Closes a robot's flameproof steel hull and carries what stands on it. Datum: centre line and front edge; (left,aft) in mm.

- Frame 484 × 1,050. Openings ±200 wide, aft 42–168, 204–592, 628–1014. Cord seal at ±210, aft 32 and 1020.
- Frame's M10 threads outside the seal: ±227, aft 15–186 by 57, then to 981 by 53, and 1037; (±52,15), (±142,15); ±52, ±97, ±142, ±187 at 1037. Inside it: ±56, ±97, ±142, ±187 at 186 and 610.
- Explosion 0.7 MPa, test 1.05.
- Monitor, M10: (±88,405), (±88,515); 3.6 kN recoil, 278 up.
- M8: mast (70,822), (165,822), (165,962), (135,962); cover (±120,330), (±82,578), (±100,680), (±105,740), (±70,996).
- Entries M25×1.5: (±66,735), (66,785). M16×1.5: (-165,1000), (120,1000).
- Cover screws M5 in both edges, aft 215, 372, 584, 796.
- Hoisted with its load. Water lies on top.

Test pressure sets the thickness. It lifts the lid off the frame, so only the screws hold it, and round the largest opening their rows stand 424 × 454 mm apart. Taken as a plate hinged on these rows, 14.5 mm gives 0.32 × 1.05 × 424² / 14.5² = 287 MPa, against 355 for S355. At 10 mm it would be 604. So the lid is laser-cut from 15 mm plate and its underside skimmed, which makes the flat joint that seal and flame path need.

The 52 screws outside the seal are countersunk flush. The 16 on the cross bars stand inside it, where water could creep down their holes. Each of these has a seat 17.3 mm across and 1.5 deep, which centres a bonded washer.

Monitor, mast, cover posts and cable entries screw into threads cut through the plate. All but the cable entries' must be closed from below, to keep the hull tight. Four more M10 threads, at ±180 mm and 225 and 760 aft, take lifting eyes. The M5 holes for the cover lie at mid-thickness in the edges.

The model, in CadQuery:

```python
"""Lid. x is left and y aft, from a point on the centre line 570 mm behind the front edge; z is up from the underside."""

import cadquery as cq

BOTH = (1, -1)


def square_of(x, y, *rest):
    return [(i * x, j * y, *rest) for i in BOTH for j in BOTH]


PITCH = {3: 0.5, 4: 0.7, 5: 0.8, 6: 1, 8: 1.25, 10: 1.5, 12: 1.75, 16: 2}
CLEAR = {3: 3.4, 4: 4.5, 5: 5.5, 6: 6.6, 8: 9, 10: 11, 12: 13.5}
HULL_X = 242
HULL_FRONT = -570
HULL_REAR = 480
LID_T = 14.5
BULKHEADS_Y = (-384, 40)
HATCHES = ((-528, -402), (-366, 22), (58, 444))
LID_EDGE_X, LID_ROW_X, LID_ENDS_Y = 227, (52, 97, 142, 187), (-555, 467)  # the rows leave a gap for the monitor's feed pipe, which lies over the lid
LID_EDGE_Y = (*range(LID_ENDS_Y[0], BULKHEADS_Y[0], 57), *range(BULKHEADS_Y[0], HATCHES[-1][1], 53), LID_ENDS_Y[1])
LID_ROWS = dict(zip(LID_ENDS_Y, (LID_ROW_X[::2], LID_ROW_X)))
RIM_SCREWS = [(s * LID_EDGE_X, y) for s in BOTH for y in LID_EDGE_Y] + [(s * x, y) for y, row in LID_ROWS.items() for x in row for s in BOTH]
CROSS_BAR_X = (56, *LID_ROW_X[1:])  # the lower screws of a water valve in that pipe pass between the inner heads
CROSS_BAR_SCREWS = [(s * x, y) for y in BULKHEADS_Y for x in CROSS_BAR_X for s in BOTH]  # inside the lid's seal, so each has a bonded washer
WASHER_SEAT, SEALING_T = 17.3, 1.5  # a bonded washer lies flush in a seat that centres its lip on the hole
EYE_BOLTS = [(s * 180, y) for s in BOTH for y in (-345, 190)]  # round the centre of gravity of the lid and all that stands on it
BUSHINGS = {"monitor": (66, 165), "mast": (66, 215), "nose": (-66, 165)}
SKIRT_SCREWS_Y = (-355, -198, 14, 226)
COVER_POSTS = [(s * x, y) for x, y in ((120, -240), (82, 8), (100, 110), (105, 170), (70, 426)) for s in BOTH]
ANTENNAS = ((-165, 430), (120, 430))
RISER_FEET = (88, 55)
PAN_Y = -110
RISER_BOLTS = [(x, PAN_Y + y) for x, y in square_of(*RISER_FEET)]
FOOT_BOLTS = [(70, 252), (165, 252), (165, 392), (135, 392)]


def tap(body, plane, points, size, depth, past=3):
    """Blind tapped holes: the tap drill runs some pitches past the thread."""
    return (
        body.copyWorkplane(cq.Workplane(plane))
        .pushPoints(points)
        .hole(size, depth)
        .pushPoints(points)
        .hole(round(size - PITCH[size] + 0.01, 1), depth + past * PITCH[size])
    )


result = (
    cq.Workplane("XY", origin=(-HULL_X, HULL_FRONT, 0))
    .box(2 * HULL_X, HULL_REAR - HULL_FRONT, LID_T, centered=False)
    .edges("|Z")
    .fillet(3)
    .faces(">Z")
    .workplane(origin=(0, 0, 0))
    .pushPoints(RIM_SCREWS)
    .cskHole(CLEAR[10], 2.24 * 10, 90)  # For ISO 10642 screws.
    .pushPoints(CROSS_BAR_SCREWS)
    .cboreHole(CLEAR[10], WASHER_SEAT, SEALING_T)
    .pushPoints(list(BUSHINGS.values()))
    .hole(25)  # M25 x 1.5
    .pushPoints(ANTENNAS)
    .hole(16)  # M16 x 1.5
    .pushPoints(RISER_BOLTS + EYE_BOLTS)
    .hole(10)
    .pushPoints(COVER_POSTS + FOOT_BOLTS)
    .hole(8)
)
for s in BOTH:
    side = cq.Plane(origin=(s * HULL_X, 0, LID_T / 2), xDir=(0, 1, 0), normal=(s, 0, 0))
    result = tap(result, side, [(y, 0) for y in SKIRT_SCREWS_Y], 5, 8)
```
